A robot finger hangs from this part, which also carries its cord drives. From the hand's coupling centre, x runs outward, z up. The finger's 8.6 mm fork swings on a 4 mm pin along x at (43, 0, -122.5) and thrusts upward with 260 N. Four servos (case 29 x 13, ear holes 34.2 apart) seat at x 50.5, shafts at y ±8.25, z -54 and -93. Their 9.2 mm winders, with cords at x 36.4, must come out rearward. Levers turn 34° on 2 mm pins at y ±9, z -73 and -112; springs at x 43.5 anchor 12 mm above. Each lever has a 4.4 mm hub and, 5.8 mm from its axis, a 2 mm peg that swings outward from 14° off straight down. Pulleys turn on pins at y 4.3 and -4, z -83, and on a crosswise pin at x 39.7, z -89.5. A cord guard lies at x 34.3, screwed at y ±12, z -47 and -85. Side plates at y ±15.5 are screwed at x 45.3, z -44.4, -83 and -117.6. Ten yearly, indoors.

So many seats in one piece, ten times a year, call for powder printing. PA12 also takes thread-forming screws; the pin holes are reamed in a jig to hold their places.

The base is a 5 mm plate, 31 mm wide to fill the space between the side plates. It thickens to 9.5 mm where the servo ears sit. Winder holes of 9.6 mm let a servo come out with its winder on.

The finger swings on a tongue 8.2 mm thick, with 0.2 mm play a side in the fork. Its bearing stress is 260 / (4 x 8.2) = 8 MPa. Curved slots end the levers' 34° of travel, so the stops need no extra parts. Pockets 1.25 mm deep take the lever hubs, and two windows of 13 x 18.8 mm house the springs.

Four posts, 6.7 mm high, carry the guard. Two lugs hold the crosswise pulley, and touch only its bearings' inner rings.

The model, in CadQuery:

```python
"""Deck."""

from math import cos, degrees, radians, sin
import cadquery as cq

FINGER_X = 43
SWING_Z = -122.5
PIN_D = 2
SWING_RUN = 4.05
PILOT_D = 1.7
LEAD_IN = 0.3
EDGE = 0.5
PRINT_PLAY = 0.25
FRAME_Y = 15.5
DECK_SCREWS = [(45.3, -44.4), (45.3, -83), (45.3, -117.6)]
SERVO_LONG, SERVO_EAR_T, SERVO_EAR_PITCH, SERVO_AXIS = 29, 2, 34.2, 7
SERVO_X, SERVO_Y, SERVO_Z = 52.5, 8.25, (-54, -93)
DECK_X, DECK_T, DECK_TOP, DECK_BOTTOM, TONGUE_R, TONGUE_T = 41, 5, -42, -120, 3.7, 8.2
TENDON_X = 36.4
WINDER_D = 9.2
BEARING_W, BEARING_ROWS = 1.5, 2  # 682; two side by side in each of the deck's pulleys share its load
RING_SEAT_D = 3.4
IDLER_POCKET_D = 8
IDLER_PLAY = 0.1
PULLEY_R = 3.3
LEVER_Y = 9
LEVER_BACK = 19
LEVER_X = 40.7
MAGNET_ARM = 5.8
LEVER_HUB_D = 4.4
LEVER_HUB_L = 1.5
MAGNET_ANGLE = -76
LEVER_TRAVEL = 34
PEG_D = 2
PEG_H = 2
ANCHOR_BACK = 7
SPRING_WINDOW_Y = 6.5
SPRING_WINDOW_L = 18.8
IDLER_Y, IDLER_Z, IDLER_LUG_Y = 1, -89.5, 3  # the crosswise pulley turns one upper servo's cord toward the finger's back
LANE_Y, GUIDE_Z = -0.7, -83  # of the other upper servo's cord
GUIDES = [(IDLER_Y + PULLEY_R, GUIDE_Z), (LANE_Y - PULLEY_R, GUIDE_Z)]  # they lead the two upper tendons between the lower winders
POSTS, POST_D = [(y, z) for z in (-47, -85) for y in (12, -12)], 4.6
GUARD_X = 34.3


def side(y):
    """The plane of a side view (x, z) at y. Extrusions from it run toward -y."""
    return cq.Workplane("XZ", origin=(0, y, 0))


def level(x):
    """The plane (y, z) at x. Extrusions from it run toward +x."""
    return cq.Workplane("YZ", origin=(x, 0, 0))


def polar(r, angle, about=(0, 0)):
    return about[0] + r * cos(radians(angle)), about[1] + r * sin(radians(angle))


def block(xs, ys, zs):
    """A box between two values on each axis."""
    size = [abs(b - a) for a, b in (xs, ys, zs)]
    return cq.Workplane().box(*size).translate((sum(xs) / 2, sum(ys) / 2, sum(zs) / 2))


SERVO_PLACES = [(way * SERVO_Y, z) for z in SERVO_Z for way in (1, -1)]
# Places of a servo's two ear holes along its case, from the shaft.
SERVO_EARS = [SERVO_AXIS - SERVO_LONG / 2 + way * SERVO_EAR_PITCH / 2 for way in (1, -1)]
LEVER_PLACES = [(way * LEVER_Y, z - LEVER_BACK) for z in SERVO_Z for way in (1, -1)]
SPRING_X = DECK_X + DECK_T / 2
IDLER_X = TENDON_X + PULLEY_R
PAIR_W = BEARING_ROWS * BEARING_W
RING_LOW = TENDON_X + PAIR_W / 2

back, seat, spare = DECK_X + DECK_T, SERVO_X - SERVO_EAR_T, degrees(LEAD_IN / MAGNET_ARM)
upper, lower = ([z + SERVO_AXIS + 0.2, z + SERVO_AXIS - SERVO_LONG - 0.2] for z in SERVO_Z)
slot = (IDLER_Y - 1.2, IDLER_Y + 1.2)

deck = block((DECK_X, back), (-FRAME_Y, FRAME_Y), (DECK_TOP, DECK_BOTTOM))
for zs in ((DECK_TOP, upper[0]), (upper[1], lower[0]), (lower[1], DECK_BOTTOM)):  # seats of the servos' ears
    deck = deck.union(block((back, seat), (-FRAME_Y, FRAME_Y), zs))
# room for the fork's rear ear, and a slot for the cord to the finger's back
deck = deck.cut(block((back, seat), (-4.5, 4.5), (DECK_BOTTOM + 1.5, DECK_BOTTOM)))
deck = deck.cut(block((FINGER_X + TONGUE_T / 2, seat), slot, (lower[1], DECK_BOTTOM)))
deck = deck.cut(block((DECK_X, DECK_X + 1), slot, (IDLER_Z, SERVO_Z[1] - ANCHOR_BACK)))  # its groove below the idler

# tongue that the finger swings on
deck = deck.union(
    level(FINGER_X)
    .moveTo(-TONGUE_R, SWING_Z)
    .threePointArc((0, SWING_Z - TONGUE_R), (TONGUE_R, SWING_Z))
    .lineTo(TONGUE_R + 1.5, DECK_BOTTOM)
    .lineTo(TONGUE_R + 1.5, DECK_BOTTOM + 1.5)
    .lineTo(-TONGUE_R - 1.5, DECK_BOTTOM + 1.5)
    .lineTo(-TONGUE_R - 1.5, DECK_BOTTOM)
    .close()
    .moveTo(0, SWING_Z)
    .circle(SWING_RUN / 2)
    .extrude(TONGUE_T / 2, both=True)
)

# they carry the guard, which keeps slack tendon on the winders
deck = deck.union(level(GUARD_X).pushPoints(POSTS).circle(POST_D / 2).extrude(DECK_X - GUARD_X))
deck = deck.cut(level(GUARD_X).pushPoints(POSTS).circle(PILOT_D / 2).extrude(8.5))
deck = deck.union(level(DECK_X).pushPoints(GUIDES).circle(3.6 / 2).extrude(-(DECK_X - RING_LOW - 0.05)))

# pockets of the levers' hubs, open to the springs' windows
hub_w = LEVER_HUB_D + 2 * EDGE
deck = deck.cut(
    level(DECK_X)
    .pushPoints([(0.75 * y, z) for y, z in LEVER_PLACES])
    .slot2D(LEVER_Y / 2 + hub_w, hub_w)
    .extrude(LEVER_X + LEVER_HUB_L + 0.05 - DECK_X)
)

# lugs of the idler
deck = deck.union(
    side(IDLER_Y)
    .moveTo((IDLER_X + SPRING_X) / 2, IDLER_Z)
    .slot2D(SPRING_X - IDLER_X + 3.7, 3.7)
    .extrude(IDLER_LUG_Y, both=True)
)
deck = deck.cut(
    side(IDLER_Y).moveTo(IDLER_X, IDLER_Z).circle(IDLER_POCKET_D / 2).extrude(PAIR_W / 2 + IDLER_PLAY, both=True)
)
# relief round the seat on each lug
deck = deck.cut(
    side(IDLER_Y)
    .moveTo(IDLER_X, IDLER_Z)
    .circle(IDLER_POCKET_D / 2)
    .circle(RING_SEAT_D / 2)
    .extrude(PAIR_W / 2 + IDLER_PLAY + PRINT_PLAY, both=True)
)
lug_end = side(IDLER_Y + IDLER_LUG_Y).moveTo(IDLER_X, IDLER_Z)
deck = deck.cut(lug_end.circle(PIN_D / 2).extrude(2 * IDLER_LUG_Y + 1))
lug_end = side(IDLER_Y + IDLER_LUG_Y).moveTo(IDLER_X, IDLER_Z)
deck = deck.cut(lug_end.circle(5 / 2).extrude(-1.5))  # room to set the pin

deck = deck.cut(level(TENDON_X).pushPoints(SERVO_PLACES).circle((WINDER_D + 0.4) / 2).extrude(back - TENDON_X))
ears = [(y, z + along) for y, z in SERVO_PLACES for along in SERVO_EARS]
deck = deck.cut(level(seat).pushPoints(ears).circle(PILOT_D / 2).extrude(-6))

# window of two springs, and the hole of their anchor pin
deck = deck.cut(
    level(DECK_X - 1)
    .pushPoints([(0, z - ANCHOR_BACK + PIN_D - SPRING_WINDOW_L / 2) for z in SERVO_Z])
    .rect(2 * SPRING_WINDOW_Y, SPRING_WINDOW_L)
    .extrude(DECK_T + 1)
    .edges("|X")
    .fillet(1.5)
)
deck = deck.cut(
    side(FRAME_Y)
    .pushPoints([(SPRING_X, z - ANCHOR_BACK) for z in SERVO_Z])
    .circle(PIN_D / 2)
    .extrude(2 * FRAME_Y)
)
deck = deck.cut(level(RING_LOW).pushPoints(LEVER_PLACES + GUIDES).circle(PIN_D / 2).extrude(back - RING_LOW + 0.5))

# slots whose ends stop the levers
half = PEG_D / 2 + LEAD_IN
first, middle, last = (MAGNET_ANGLE + turn for turn in (spare, LEVER_TRAVEL / 2, LEVER_TRAVEL - spare))
for z in SERVO_Z:
    pivot = (LEVER_Y, z - LEVER_BACK)
    stop = (
        level(DECK_X)
        .moveTo(*polar(MAGNET_ARM + half, first, pivot))
        .threePointArc(polar(MAGNET_ARM + half, middle, pivot), polar(MAGNET_ARM + half, last, pivot))
        .threePointArc(polar(half, last + 90, polar(MAGNET_ARM, last, pivot)), polar(MAGNET_ARM - half, last, pivot))
        .threePointArc(polar(MAGNET_ARM - half, middle, pivot), polar(MAGNET_ARM - half, first, pivot))
        .threePointArc(polar(half, first - 90, polar(MAGNET_ARM, first, pivot)), polar(MAGNET_ARM + half, first, pivot))
        .close()
        .extrude(PEG_H)
    )
    deck = deck.cut(stop).cut(stop.mirror("XZ"))  # those at negative y are mirrored

for way in (1, -1):
    deck = deck.cut(side(way * FRAME_Y).pushPoints(DECK_SCREWS).circle(PILOT_D / 2).extrude(way * 5.4))

result = deck
```
